- Top half of a mini quadcopter's body, 200,000 a year; it carries two boards and four swinging arms.
- Datum: floor under the body's middle, nose toward -y, mm. The lower shell meets it at z 15.6.
- Arms turn about (±17.2, ±17.2), from the outward diagonal 118° anticlockwise. Drum radius 4.25, z 12.8 to 19.6, bore 3.2; beam 5.2 wide.
- Each drum has a sprung rib, free at radius 4.76, 203° round from its arm. It wants 0.2 of bend when parked, 0.36 between.
- The lower shell supports each pivot's end at z 11.7; a 1.4 x 5 tapping screw enters there from below.
- Flight board: top at z 16.8, screws at (±6.4, 0), 1.3 holes at (0, -7.4) and (0, 5.9). Its barometer, at (3, 5.4), tops out at z 17.75 and wants a 2 mm foam pad held on it. Camera board: top at z 14.4, 1.3 holes at (-12.9, -5.8) and (12.9, 5.8).
- Reached from outside: lens on z 15.6 in the nose (camera base 6.5 square, y -13.3 to -12.1; bezel spigot 5 through the wall), switch lever on z 17.5 in the tail, 4.25 wide charging socket on the right.
- Blades sweep above z 26.5.
- A 20 N clockwise push on an open arm, 16.1 from its pivot, arrives on a heel 38° clockwise of the beam.

The shell has to be cover, chassis and four bearings at once, so I mould it in ABS, with main walls of 0.9 mm, and spray it silver. A faceted canopy peaks at z 25.9, under the blades.

At each corner a 3 mm post hangs down to z 11.7, with a cored pilot for the screw. It runs in the arm's 3.2 mm bore. A curved wall of 4.40 mm radius stands round part of the drum and bends the sprung rib by 0.36 mm. Two grooves lie 121° apart for 118° of travel, so the rib pulls the arm against its stop at either end. The wall's end is cut on a radius, and the push runs along the wall.

Posts and pins set both boards' heights. Lens, switch and charging socket pass through notches in the rim, so the tool needs no slides for them. Eight teeth reach 1.6 mm past the seam; they locate the lower shell and keep leads out of the joint.

The model, in CadQuery:

```python
"""Upper shell."""

import math
import cadquery as cq

PIVOT = 17.2  # the fold pivots stand at x, y = +-PIVOT
FOLD = 118  # anticlockwise from above
WALL = 0.9
DRAFT = 1
SLOPE = math.tan(math.radians(DRAFT))
SEAM = 15.6  # between the shells
CORNERS = {"front right": 225, "front left": 315, "rear left": 45, "rear right": 135}  # heading of each open arm
APEX = (0, 0, 25.9)
VALLEY = (8.6, 0, 23.6)
KNEE = (9, 9, 24)
SHOULDER = (11.9, 7, 23)
RIDGE_END = (13.4, 13.4, 21.7)
SCOOP_FOOT = (12.8, 0, 18.7)
SCOOP_SPREAD = 0.4  # the scoop's foot runs outward by so much a millimetre
LEDGE = 17.5  # top of the band round the canopy
NOSE, WAIST, HIP = 16, 14.4, (17.8, 14)  # the band in plan
HOOD_W, HOOD_TOP, ARCH_R, ARCH_OUT = 7.4, 19.6, 3.7, 0.6
SPOILER_W, SPOILER_TOP, SPOILER_EDGE = 18, 21.3, 14.1
BAY_W, BAY_BACK, TAIL_CHEEK_TOP = 11.4, 14.6, 19.2
LEVER_SLOT_W, LEVER_SLOT_TOP = 3.6, 18.3
PORT_W = 4.6
PORT_BACK = 11
PORT_CHEEK_W = 8.4
PORT_CHEEK_OUT = 15.3
PORT_CHEEK_TOP = 19.8
TEETH, TOOTH_END = (8.5, 11.5), 14  # from each pivot along the next wall: they locate the lower shell and keep the leads out of the seam
CROWN_R, CROWN_BASE, CROWN_TOP, CROWN_RIM = 5.3, 19.7, 21.9, 0.8
CONE_BASE, CONE_TOP, CONE_R, CONE_TIP_R, CONE_SIDES = 20.9, 23.7, 4.3, 1, 8
BULGE_R = 6.1
BULGE_TOP = 16.4
DRUM_R, DRUM_GAP = 4.25, 0.15
STOP_AT = -38  # the curved wall's end and the arm's heel meet on this radius, so the stop pushes along the wall
POST_D = 3
POST_END = 11.7
DETENT_AT, DETENT_Z, DETENT_R = 203, 19, 0.4  # the rib's crest and its radius
DETENT_FLANK = 30
DETENT_LIFT, DETENT_PRELOAD = 0.36, 0.2  # the arm's sprung rib is bent so far on the wall, and in a groove
GROOVE_LEAD = 1.5  # each groove lies so many degrees beyond its stop, so that the rib presses the arm against the stop
DECK = 12.9
ARM_SEAM = 16.4
BEAM_W = 5.2
SCREW_D = 1.4
SCREW_L = 5
PILOT_D = 1.1
SCREW_SEAT = POST_END - WALL
BEZEL_D = 5.6
BEZEL_SPIGOT_D = 5
CAMERA_L = 2.6
CAMERA_BASE_W, CAMERA_BASE_L, CAMERA_CORNER = 6.5, 1.2, 0.4  # the standard 6.5 x 6.5 base of a 1/5 inch module, behind its lens holder
CAMERA_PLAY, CAMERA_END_PLAY = 0.1, 0.2  # round the base and before it
CAMERA_BACKSET = 1.3  # the bezel's spigot seats on the camera and leaves this gap for the nose wall
CAMERA_BACK = CAMERA_BACKSET + CAMERA_L - NOSE
SWITCH_Y = 11.6
PORT_SIZE = (5.5, 4.25, 3.5)
BAROMETER_SIZE = (2.5, 2, 0.95)
BAROMETER_AT = (3, 5.4)
FOAM_SIZE = (3.5, 3.5, 2)
FOAM_SQUEEZE = 0.3  # from each side, between the barometer and a rib of the canopy
BOARD_T, VIDEO_T = 0.8, 0.6
FLIGHT_Z = 16
BOARD_SCREWS, BOARD_POST_D = [(-6.4, 0), (6.4, 0)], 3.2
BOARD_PINS = [(0, -7.4), (0, 5.9)]
BOARD_PIN_D = 1.1
BOARD_PIN_POST_D = 2.2
VIDEO_Z = DECK + WALL
VIDEO_PINS = [(-12.9, -5.8), (12.9, 5.8)]
PIVOTS = [cq.Location((0, 0, 0), (0, 0, 1), heading) * cq.Location((PIVOT * math.sqrt(2), 0, 0))
          for heading in CORNERS.values()]  # +X along the open arm


def polar(radius, angle):
    return radius * math.cos(math.radians(angle)), radius * math.sin(math.radians(angle))


def repeated(body, places):
    """The body at each of the locations."""
    copies = cq.Workplane("XY")
    for place in places:
        copies = copies.union(cq.Workplane(obj=body.val().moved(place)))
    return copies


def turned(profile, arc=(0, 360)):
    """A body of revolution about the Z axis, from (radius, z) points."""
    ring = cq.Workplane("XZ").polyline(profile).close().revolve(arc[1] - arc[0], (0, 0, 0), (0, 1, 0))
    return ring.rotate((0, 0, 0), (0, 0, 1), arc[0])


def block(x0, x1, y0, y1, z0, z1, draft=DRAFT):
    """A box with its full size at z0, which narrows toward z1."""
    box = cq.Workplane("XY").rect(x1 - x0, y1 - y0).extrude(abs(z1 - z0), taper=draft)
    if z1 < z0:
        box = box.rotate((0, 0, 0), (1, 0, 0), 180)
    return box.translate(((x0 + x1) / 2, (y0 + y1) / 2, z0))


def past_stop(z0, z1, draft=0.6):
    """What lies on the arm's side of the open stop's face, with draft from z0 to z1."""
    return block(0, 2 * CROWN_R, 0, CROWN_R, z0, z1, draft).rotate((0, 0, 0), (0, 0, 1), STOP_AT)


def vee(crest, flank, radius, z):
    """In plan, a V that points along +X, with its round crest at x = crest and its flanks so many degrees from the tangent."""
    tip, depth = crest + radius * (1 / math.cos(math.radians(flank)) - 1), 1.5
    half = depth / math.tan(math.radians(flank))
    dx, dy = polar(radius, flank)
    return (
        cq.Workplane("XY", origin=(0, 0, z))
        .moveTo(tip - depth, -half)
        .lineTo(crest - radius + dx, -dy)
        .threePointArc((crest, 0), (crest - radius + dx, dy))
        .lineTo(tip - depth, half)
        .close()
        .val()
    )


def swing(z0, z1, draft=0):
    """What a beam sweeps between its two stops, in its pivot's frame."""
    half, reach = BEAM_W / 2, 2 * CROWN_R

    def folded(along):
        (x, y), (dx, dy) = polar(along, FOLD), polar(half, FOLD + 90)
        return x + dx, y + dy

    return (
        cq.Workplane("XY", origin=(0, 0, z0))
        .polyline([(0, -half), (reach, -half), polar(1.5 * reach, FOLD / 2), folded(reach), folded(0)])
        .close()
        .extrude(z1 - z0, taper=draft)
    )


def outline(inset=0):
    """The body in plan, at the seam."""
    plan = (
        cq.Workplane("XY")
        .polyline([(HIP[1], -NOSE), (HIP[0], -HIP[1]), (WAIST, 0), HIP, (HIP[1], NOSE),
                   (-HIP[1], NOSE), (-HIP[0], HIP[1]), (-WAIST, 0), (-HIP[0], -HIP[1]), (-HIP[1], -NOSE)])
        .close()
        .extrude(SEAM)
        .cut(repeated(swing(0, 2 * SEAM), PIVOTS))
        .faces(">Z")
        .wires()
        .val()
    )
    return plan.offset2D(-inset, "intersection")[0] if inset else plan


def wall_prism(inset, z):
    """The outline drawn from the seam to z, with draft."""
    rim = sorted((corner.toTuple()[:2] for corner in outline(inset).Vertices()), key=lambda p: math.atan2(p[1], p[0]))
    lean = abs(z - SEAM) * SLOPE / NOSE
    sections = [cq.Wire.makePolygon([cq.Vector(x * size, y * size, height) for x, y in rim], close=True)
                for height, size in ((SEAM, 1), (z, 1 - lean))]
    return cq.Workplane(obj=cq.Solid.makeLoft(sections, True))


def facet(a, b, c, inset):
    """All that lies above the plane through three points, once the plane is set inward."""
    a, b, c = cq.Vector(a), cq.Vector(b), cq.Vector(c)
    normal = (b - a).cross(c - a).normalized()
    if normal.z < 0:
        normal = normal * -1
    return cq.Workplane(cq.Plane(a - normal * inset, b - a, normal)).rect(8 * NOSE, 8 * NOSE).extrude(4 * NOSE)


def star(inset=0):
    """The faceted canopy: an eighth of it is cut to its four facets, mirrored and repeated."""
    foot = cq.Vector(SCOOP_FOOT)
    along = foot + cq.Vector(SCOOP_SPREAD, 1, 0)
    eighth = (
        cq.Workplane("XY", origin=(0, 0, SEAM))
        .polyline([(0, 0), (2 * PIVOT, 0), (PIVOT, PIVOT)])
        .close()
        .extrude(APEX[2])
    )
    for corners in ((APEX, VALLEY, KNEE), (KNEE, SHOULDER, RIDGE_END), (VALLEY, foot, along), (foot, along, foot + cq.Vector(-SLOPE, 0, 1))):
        eighth = eighth.cut(facet(*corners, inset))
    quarter = eighth.mirror("XZ", union=True)
    half = quarter.union(quarter.rotate((0, 0, 0), (0, 0, 1), 90))
    return half.union(half.rotate((0, 0, 0), (0, 0, 1), 180))


def spoiler(inset=0):
    """The flat triangle that stands in the tail's scoop."""
    half = SPOILER_W / 2 - inset
    return (
        cq.Workplane("YZ", origin=(-half, 0, 0))
        .polyline([(VALLEY[0], SEAM), (BAY_BACK + 0.05 - inset, SEAM), (BAY_BACK - inset, TAIL_CHEEK_TOP - inset / 4),
                   (SPOILER_EDGE - inset, SPOILER_TOP - inset), (VALLEY[0], SPOILER_TOP - inset)])
        .close()
        .extrude(2 * half)
    )


def nose_cylinder(radius, y0, y1):
    """A round on the camera's axis."""
    return cq.Workplane("XZ", origin=(0, y1, SEAM)).circle(radius).extrude(y1 - y0)


def camera_pocket():
    """Room for the camera's base, in the back of the hood"""
    half = CAMERA_BASE_W / 2 + CAMERA_PLAY
    lean = half * SLOPE
    return (
        block(-half - lean, half + lean, CAMERA_BACK - CAMERA_BASE_L - CAMERA_END_PLAY - lean, -VALLEY[0], SEAM, SEAM + half)
        .faces(">Z")
        .edges("|Y")
        .fillet(CAMERA_CORNER + CAMERA_PLAY)
    )


def upper_room():
    """The hollow under the canopy."""
    return (
        star(WALL)
        .union(wall_prism(WALL, LEDGE - WALL))
        .union(spoiler(WALL))
        .union(block(WALL - HOOD_W / 2 - 0.05, HOOD_W / 2 - WALL + 0.05, -NOSE, -VALLEY[0], SEAM, HOOD_TOP - WALL))
        .union(camera_pocket())
        .intersect(wall_prism(WALL, APEX[2]))
        .cut(block(-BAY_W / 2 - WALL, BAY_W / 2 + WALL, BAY_BACK + 0.05 - WALL, 2 * NOSE, SEAM, APEX[2], 0))
    )


def upper_openings():
    """Notches in the rim of the upper shell: lens, switch lever and charge socket."""
    return [nose_cylinder(BEZEL_SPIGOT_D / 2 + 0.05, -NOSE - 1, WALL + 0.5 - NOSE),
            block(-LEVER_SLOT_W / 2, LEVER_SLOT_W / 2, SWITCH_Y, NOSE + 0.5, SEAM, LEVER_SLOT_TOP),
            block(-PORT_CHEEK_OUT - 0.5, -VALLEY[0], -PORT_W / 2, PORT_W / 2, SEAM, FLIGHT_Z + BOARD_T + PORT_SIZE[2] + 0.15)]


def crown():
    """The top of a pivot: rim, eight-sided cone, post, and the curved wall that stops the arm."""
    bore = DRUM_R + DRUM_GAP
    pivot = (
        turned([(bore + 0.06, SEAM), (BULGE_R, SEAM), (BULGE_R - 0.02, BULGE_TOP - 0.2), (BULGE_R - 0.2, BULGE_TOP),
                (CROWN_R + 0.05, BULGE_TOP), (CROWN_R, CROWN_BASE), (bore, CROWN_BASE)])
        .cut(swing(0, ARM_SEAM))
        .cut(swing(ARM_SEAM, CROWN_BASE, 0.8 * DRAFT))
        .cut(past_stop(ARM_SEAM, CROWN_BASE))
        .cut(past_stop(ARM_SEAM, SEAM, 0))
        .cut(turned([(CROWN_R - 0.06, SEAM), (2 * CROWN_R, SEAM), (2 * CROWN_R, CROWN_BASE), (CROWN_R, CROWN_BASE)], (FOLD, 222)))  # no flange inside the body
    )
    floor = bore + DETENT_LIFT - DETENT_PRELOAD + bore * math.radians(GROOVE_LEAD) * math.tan(math.radians(DETENT_FLANK))
    sections = [vee(floor + (DETENT_Z - z) * SLOPE, DETENT_FLANK, DETENT_R, z) for z in (SEAM, CROWN_BASE)]
    groove = cq.Workplane(obj=cq.Solid.makeLoft(sections, True))
    for angle in (DETENT_AT - GROOVE_LEAD, DETENT_AT + FOLD + GROOVE_LEAD):  # grooves for the open and the folded arm
        pivot = pivot.cut(groove.rotate((0, 0, 0), (0, 0, 1), angle))
    rim = (
        turned([(0, CROWN_BASE), (CROWN_R, CROWN_BASE), (CROWN_R, CROWN_TOP), (CROWN_R - CROWN_RIM, CROWN_TOP),
                (CROWN_R - CROWN_RIM - 0.1, CONE_BASE), (0, CONE_BASE)])
        .edges(">Z")
        .fillet(0.3)
    )
    cone = (
        cq.Workplane("XY", origin=(0, 0, CONE_BASE))
        .polygon(CONE_SIDES, 2 * CONE_R)
        .workplane(offset=CONE_TOP - CONE_BASE)
        .polygon(CONE_SIDES, 2 * CONE_TIP_R)
        .loft(ruled=True)
    )
    return (
        pivot.union(rim)
        .union(cone)
        .cut(turned([(POST_D / 2, CROWN_BASE), (3.2, CROWN_BASE), (3.15, CONE_BASE - 0.4), (POST_D / 2 + 0.04, CONE_BASE + 0.7)]))  # cored out
        .union(turned([(0, POST_END), (POST_D / 2 - 0.3, POST_END), (POST_D / 2 - 0.07, POST_END + 0.25), (POST_D / 2, CROWN_BASE), (0, CROWN_BASE)]))
        .cut(pilot(POST_END, SCREW_SEAT + SCREW_L + 0.8))
    )


def pilot(z0, z1):
    """A cored hole for a tapping screw, with its lead-in."""
    return turned([(0, z0), (SCREW_D / 2 + 0.05, z0), (PILOT_D / 2 + 0.02, z0 + 0.2), (PILOT_D / 2 + 0.02 - (z1 - z0) * SLOPE * 0.7, z1), (0, z1)])


def tooth(x, y, heading):
    """A rib on the inside of the upper shell's wall at (x, y), which runs on past the seam. heading: into the body."""
    gap, depth, half = WALL + 0.05, 2 * WALL + 0.2, WALL / 2 + 0.15
    relief = (
        cq.Workplane("XZ", origin=(0, WALL, 0))
        .polyline([(0, TOOTH_END), (gap + 0.3, TOOTH_END), (gap, TOOTH_END + 0.6), (gap, SEAM), (0, SEAM)])
        .close()
        .extrude(2 * WALL)
    )
    rib = block(WALL / 2, depth, -half, half, APEX[2], TOOTH_END, 0.5).cut(relief)
    return rib.rotate((0, 0, 0), (0, 0, 1), heading).translate((x, y, 0))


def make_posts():
    """For the two boards and the barometer's foam, with the ribs and teeth of the wall."""
    board_top, video_top = FLIGHT_Z + BOARD_T, VIDEO_Z + VIDEO_T
    posts = block(-1.4, 1.4, -0.62, 0.62, APEX[2], board_top + BAROMETER_SIZE[2] + FOAM_SIZE[2] - 2 * FOAM_SQUEEZE)
    posts = posts.translate((BAROMETER_AT[0], BAROMETER_AT[1], 0))
    for places, radius, shoulder in ((BOARD_SCREWS, BOARD_POST_D / 2, board_top),
                                     (BOARD_PINS, BOARD_PIN_POST_D / 2, board_top),
                                     (VIDEO_PINS, BOARD_PIN_POST_D / 2 - 0.1, video_top)):
        post = turned([(0, shoulder), (radius, shoulder), (radius + 0.1, APEX[2]), (0, APEX[2])])
        for x, y in places:
            posts = posts.union(post.translate((x, y, 0)))
    # backs the folded stop and the detent's groove
    backing = turned([(CROWN_R - 0.2, SEAM), (CROWN_R + 0.4, SEAM), (CROWN_R + 0.5, APEX[2]), (CROWN_R - 0.2, APEX[2])], (FOLD + 37, DETENT_AT + 16))
    posts = posts.union(repeated(backing, PIVOTS))
    flare = (HIP[0] - WAIST) / HIP[1]
    for along in TEETH:
        for rib in (tooth(along - PIVOT, -NOSE, 90),
                    tooth(WAIST + (PIVOT - along) * flare, along - PIVOT, 180 + math.degrees(math.atan(flare)))):
            posts = posts.union(rib).union(rib.rotate((0, 0, 0), (0, 0, 1), 180))
    posts = posts.intersect(
        star(WALL / 2)
        .union(wall_prism(WALL / 2, LEDGE - WALL / 2))
        .union(block(-PIVOT, PIVOT, -PIVOT, PIVOT, DECK, SEAM, 0))
    )
    for places, end, shoulder in ((BOARD_PINS, SEAM, board_top), (VIDEO_PINS, VIDEO_Z + 0.05, video_top)):
        pin = turned([(0, end), (BOARD_PIN_D / 2 - 0.2, end), (BOARD_PIN_D / 2, end + 0.25), (BOARD_PIN_D / 2, shoulder), (0, shoulder)])
        for x, y in places:
            posts = posts.union(pin.translate((x, y, 0)))
    for x, y in BOARD_SCREWS:
        posts = posts.cut(pilot(board_top, board_top + 6).translate((x, y, 0)))
    return posts


def make_upper_shell():
    brow = nose_cylinder(ARCH_R - 0.1, -NOSE - ARCH_OUT, 0.5 - NOSE).intersect(block(-NOSE, NOSE, -2 * NOSE, 0, SEAM, APEX[2], 0))
    shell = (
        star()
        .union(wall_prism(0, LEDGE))
        .union(spoiler())
        .union(block(-HOOD_W / 2, HOOD_W / 2, -NOSE - 1, -VALLEY[0], SEAM, HOOD_TOP))
        .union(block(-SPOILER_W / 2 - 1, SPOILER_W / 2 + 1, SPOILER_EDGE - 1, NOSE + 1, SEAM, TAIL_CHEEK_TOP))
        .intersect(wall_prism(0, APEX[2] + 1))
        .cut(block(-BAY_W / 2, BAY_W / 2, BAY_BACK - 0.03, NOSE + 1, TAIL_CHEEK_TOP + 0.2, SEAM + WALL))  # bay for the switch
        .union(block(-PORT_CHEEK_OUT, -PORT_BACK, -PORT_CHEEK_W / 2, PORT_CHEEK_W / 2, SEAM, PORT_CHEEK_TOP, 3))
        .union(brow)  # over the lens
        .cut(nose_cylinder(BEZEL_D / 2 + 0.05, -NOSE - 1, -NOSE))
        .cut(upper_room())
    )
    for opening in upper_openings():
        shell = shell.cut(opening)
    well = cq.Workplane("XY", origin=(0, 0, SEAM)).circle(CROWN_R - 0.4).extrude(APEX[2] - SEAM)
    return (
        shell.cut(block(-PORT_CHEEK_OUT - 1, -PORT_BACK, -PORT_W / 2 + 0.1, PORT_W / 2 - 0.1, PORT_CHEEK_TOP, APEX[2], 0))
        .cut(repeated(well, PIVOTS))
        .union(repeated(crown(), PIVOTS))
        .union(make_posts())
    )


result = make_upper_shell()
```
